An intermediate gear in a gear motor: it takes torque from one gear and passes it on to the output wheel.
- Runs loose on a fixed 5 m6 axle at 106 rpm, both ways.
- Datum: the thrust washer at its front, z = 0. The next washer lies at z 18.3.
- Drives a 36-tooth wheel, module 0.8, shift -0.4, at 20.4 centres, z 0.7 to 10.7, with 389 N at the pitch circle; ratio 2.4:1.
- Driven by a 14-tooth pinion, module 0.8, shift +0.4, at 19.6 centres, z 11.8 to 19.3; ratio 2.5:1, 167 N.
- Pressure angle 20° on both.
- Grease for life, no service.
- 5,000 a year; cost matters.

The ratios fix 15 teeth for the pinion and 35 for the wheel. Pressed as one piece of sintered steel, they need no joint for the 2.3 Nm between them. The teeth are straight and the part has two levels, so it leaves the press tool directly.

The pinion is 12 mm wide and overlaps the output wheel at both ends, so end play never uncovers the teeth. The wheel needs only 6 mm, as its force is less than half. Together they are 18 mm long, with 0.3 mm of play between the washers.

Fifteen teeth would be undercut as standard, so the pinion is shifted by +0.4 and the wheel by -0.4 to suit its mate.

The bore is 5.05, honed after hardening. Even if both tooth forces, 592 N, pulled the same way, it would bear 592 / (5 × 18) = 6.6 MPa. The pores hold oil for it.

The model, in CadQuery:

```python
"""Third gear."""

from math import acos, atan, cos, degrees, pi, radians, sin, tan
import cadquery as cq

STAGES = [(0.5, 12, 48, 20), (0.7, 16, 40, 0), (0.8, 14, 35, 0), (0.8, 15, 36, 0)]  # module, pinion, wheel, helix
PINION_W, WHEEL_W = (6, 6, 7.5, 12), (6, 4.5, 6, 10)
SHIFT, BACKLASH = 0.4, 0.04  # plus on pinions and minus on wheels; off each tooth
GEAR_BORE = 5.05


def polar(r, angle):
    return r * cos(radians(angle)), r * sin(radians(angle))


def tip_d(stage, pinion):
    m, z1, z2, helix = STAGES[stage]
    return m * ((z1 if pinion else z2) / cos(radians(helix)) + 2 + 2 * (SHIFT if pinion else -SHIFT))


def gear_outline(stage, pinion, backlash=BACKLASH):
    """The pinion or the wheel of a stage: 20 degree involute teeth with round roots."""
    m, z1, z2, helix = STAGES[stage]
    z, shift = (z1, SHIFT) if pinion else (z2, -SHIFT)
    lean, pressure = radians(helix), radians(20)
    across = atan(tan(pressure) / cos(lean))
    pitch, tip = m * z / 2 / cos(lean), tip_d(stage, pinion) / 2
    base, root = pitch * cos(across), tip - 2.25 * m
    half = (pi / 2 + 2 * shift * tan(pressure) - backlash / m) / z + tan(across) - across
    foot = max(base, root + 0.3 * m)
    radii = [foot + (tip - foot) * k for k in (0, 0.15, 0.4, 0.7, 1)]
    flank = [(r, degrees(half - tan(acos(base / r)) + acos(base / r))) for r in radii]
    outline = cq.Workplane("XY").moveTo(*polar(foot, -flank[0][1]))
    for at in (360 * k / z for k in range(z)):
        rise = [polar(r, at - a) for r, a in flank]
        fall = [polar(r, at + a) for r, a in reversed(flank)]
        outline = (
            outline.spline(rise[1:], includeCurrent=True)
            .threePointArc(polar(tip, at), fall[0])
            .spline(fall[1:], includeCurrent=True)
            .threePointArc(polar(root, at + 180 / z), polar(foot, at + 360 / z - flank[0][1]))
        )
    return outline.close()


def teeth(stage, pinion):
    """The toothed part of a pinion or wheel, from z = 0."""
    m, z1, z2, helix = STAGES[stage]
    z, hand, width = (z1, 1, PINION_W[stage]) if pinion else (z2, -1, WHEEL_W[stage])
    outline = gear_outline(stage, pinion)
    if helix:
        return outline.twistExtrude(width, hand * degrees(2 * width * sin(radians(helix)) / (m * z)))
    return outline.extrude(width)


stage = 2

result = (
    teeth(stage + 1, True)
    .union(teeth(stage, False).translate((0, 0, PINION_W[stage + 1])))
    .faces("<Z")
    .workplane(origin=(0, 0, 0))
    .hole(GEAR_BORE)
)
```
